Inside the white-painted hood of a laser welding enclosure, stray 1064 nm light must not be thrown back from the roof. A lining is wanted under it.

- Roof: aluminium sheet, 980 mm wide between the sides. It is 590 mm from the front bend to the back, with inside bend radii of 2 mm.
- Sheets 1 mm thick line both sides.
- Beneath it, leads and their clips are stuck to the lining.
- Machine parts rise to 25 mm below the roof.
- The hood is tilted by hand, and gas springs carry its weight, so mass counts.
- It must stand scattered laser light, welding fume and wiping, without shedding particles.
- 12 a year.

Paint or felt would be lighter, but scattered laser light can scorch them and felt sheds fibres. Dark anodised aluminium, coloured with metal salts because many organic dyes reflect at 1064 nm, takes up light, wipes clean and does not burn. The liner is therefore a flat sheet of 5052-H32, laser cut and anodised.

It carries nothing but a few clips and is glued over its whole area, so 1 mm is enough. That makes 964 × 568 × 1 mm, about 1.5 kg on a hood that is lifted by hand, and takes 1 mm of the 25 mm below the roof.

The edges stay 8 mm from the sides, which clears the side linings. They stay about 10 mm from the bends in front and behind, so the sheet lies flat and does not ride up on the radii. The corners are rounded by 3 mm. There are no holes, since a screw through the roof would be one more way out for light.

CAD program (CadQuery, mm):

```python
"""Roof liner."""

import math
import cadquery as cq


def sin(degrees):
    return math.sin(math.radians(degrees))


def cos(degrees):
    return math.cos(math.radians(degrees))


COVER_T = 1
RAKE = 10
PIVOT = (764, 1405)
HOOD_W = 980
HOOD_EDGE = (38, 911)
HOOD_FACE = 850
HOOD_TOP = 1830
HOOD_BACK = 860


def on_face(up):
    return HOOD_EDGE[0] - PIVOT[0] + up * sin(RAKE), HOOD_EDGE[1] - PIVOT[1] + up * cos(RAKE)


brow, top, back = on_face(HOOD_FACE), HOOD_TOP - PIVOT[1], HOOD_BACK - PIVOT[0]

ROOF_Y = (brow[0] + top - brow[1] + 12, back - 12)

liner = (
    cq.Workplane("XY")
    .rect(HOOD_W - 16, ROOF_Y[1] - ROOF_Y[0])
    .extrude(-COVER_T)
    .edges("|Z")
    .fillet(3)
)

result = liner
```
